- Holds a water pipe in front of a flat cross bar at the rear of a cleaning robot. Two of the four also join the bar to the robot's arms; all four should be the same piece.
- Datum: front face of the bar, y forward, z up from the ground, x from the block's middle.
- Bar: 5 mm thick, z 39 to 99. Its lower part, up to z 57, is taken by a wiper's clamp.
- Pipe: 10 mm outside diameter, along x at y 43, z 92. It must neither turn nor slide, since its nozzles are aimed.
- Arm: a flat plate beside the block, its face at x -6 or 6, its rear edge at y 11; the foot must stay behind that edge. Two M5 bolts come through it at y 21, z 66 and 93.
- Load: the bar with all its parts weighs 2.5 kg; at 3 g each arm joint carries 37 N.
- Water and sun. 1,200 a year.

The block needs a wide foot on the bar and a narrow stem beside the arm, so it is a T: a foot 32 mm wide and 10 mm thick, and a stem 12 mm wide that reaches to y 57. It is sawn from 6061-T6 flat bar. Only the stem's two flanks are milled; the remaining faces stay as sawn or drawn. It spans z 60 to 100, clear of the wiper's clamp.

Six M4 threads in the foot, in two rows at z 71 and 87, hold it to the bar. Where it carries only the pipe, the upper three do. Two M5 threads pass right through the stem, so an arm can lie on either side and one piece serves left and right.

The pipe runs through a 10.2 mm hole. An M4 thread from the stem's end leads to it, and a set screw there stops the pipe from turning. The load of 37 N is small; room for the threads sets the sizes. All holes are made in one jig, then the block is anodised.

The part in OpenSCAD (millimetres):

```openscad
// Pipe block.

$fn = 96;
eps = 0.01;

RIGHT = [0, 90, 0];
AHEAD = [-90, 0, 0];
BACK = [90, 0, 0];
PITCH_M4 = 0.7;
PIPE_D = 10;
REAR_PIPE = [-352, 92];
BAR_Y = -400;
BAR_T = 5;
BAR_ARM_SCREWS = [[-374, 66], [-374, 93]];
BLOCK_W = 32;
BLOCK_Z = [60, 100];
BLOCK_BASE = 10;
BLOCK_L = 57;
BLOCK_STEM = 12;
BLOCK_SCREWS = [for (z = [87, 71], x = [-12, 0, 12]) [x, z]];
BLOCK_Y = BAR_Y + BAR_T;

module block(width, length) {
    translate([-width / 2, 0, BLOCK_Z[0]])
        cube([width, length, BLOCK_Z[1] - BLOCK_Z[0]]);
}

// Open at the start; a through hole also runs out at the far end.
module hole(at, along, d, depth, through = true) {
    translate(at) rotate(along) translate([0, 0, -eps])
        cylinder(d = d, h = depth + (through ? 2 : 1) * eps);
}

// Threads are drawn at their major diameter.
module block_holes() {
    hole([-BLOCK_STEM / 2, REAR_PIPE[0] - BLOCK_Y, REAR_PIPE[1]], RIGHT, PIPE_D + 0.2, BLOCK_STEM);

    for (p = BLOCK_SCREWS) {
        blind = p[0] == 0;
        hole([p[0], 0, p[1]], AHEAD, 4, BLOCK_BASE, through = !blind);
        if (blind)
            hole([p[0], 0, p[1]], AHEAD, 4 - PITCH_M4, BLOCK_BASE + 3 * PITCH_M4, through = false);
    }

    for (p = BAR_ARM_SCREWS)
        hole([-BLOCK_STEM / 2, p[0] - BLOCK_Y, p[1]], RIGHT, 5, BLOCK_STEM);

    // Clamping screw, opening into the pipe hole
    hole([0, BLOCK_L, REAR_PIPE[1]], BACK, 4, BLOCK_L + BLOCK_Y - REAR_PIPE[0] - 3);
}

difference() {
    union() {
        block(BLOCK_W, BLOCK_BASE);
        block(BLOCK_STEM, BLOCK_L);
    }
    block_holes();
}
```
